The cover of a grinding wheel has a back plate, a curved band and a removable front lid. Three posts hold the lid; thirty a year in all.

Measured from the wheel's axis, the band's inner face is at 140 mm and a new wheel reaches 125 mm. The post has to stand between them with at least 2 mm to spare at the wheel. Back plate and lid are 86 mm apart. The lid has 6.6 mm holes on a radius of 134 mm, and its screws are undone at every wheel change. A knock of 200 N sideways on the lid is shared by the three posts. Sparks and abrasive dust fly past all day.

There are 15 mm between band and wheel, and 2 of them must stay free. A 12 mm round bar fits: with its centre on the lid's 134 mm radius it touches the band, which places it for welding, and it clears a new wheel by 3 mm.

It is S235, which welds readily to the back plate, sawn to 86 mm so that the lid closes on post and band together. It is painted after welding.

The free end has an M6 thread 13 mm deep, long enough to survive many wheel changes.

A third of the 200 N knock bends the post at its root with 67 × 0.086 = 5.8 N m. On a 12 mm bar that is 34 MPa. An 8 mm bar would give more room at the wheel, but it would leave only 1 mm of wall round the M6 thread.

The model, in CadQuery:

```python
"""Wheel guard post."""

import math
import cadquery as cq

POST_D = 12
WHEEL_GUARD_H = 86
PITCH = {3: 0.5, 4: 0.7, 5: 0.8, 6: 1, 8: 1.25, 10: 1.5, 12: 1.75, 16: 2, 20: 2.5}
CORE = {3: 2.5, 4: 3.3, 5: 4.2, 6: 5, 8: 6.8, 10: 8.5, 12: 10.2, 16: 14, 20: 17.5}
DRILL_POINT = 1 / math.tan(math.radians(59))


def tapped_hole(m, depth):
    """The space of a tapped hole that goes down from the origin."""
    r = CORE[m] / 2
    drilled = depth + 3 * PITCH[m]
    return (
        cq.Workplane("XZ")
        .polyline([
            (0, 0),
            (m / 2, 0),
            (m / 2, -depth),
            (r, -depth),
            (r, -drilled),
            (0, -drilled - r * DRILL_POINT),
        ])
        .close()
        .revolve(360, (0, 0), (0, 1))
    )


h = WHEEL_GUARD_H

post = (
    cq.Workplane("XY")
    .circle(POST_D / 2)
    .extrude(h)
    .cut(tapped_hole(6, 13).translate((0, 0, h)))
)

result = post
```
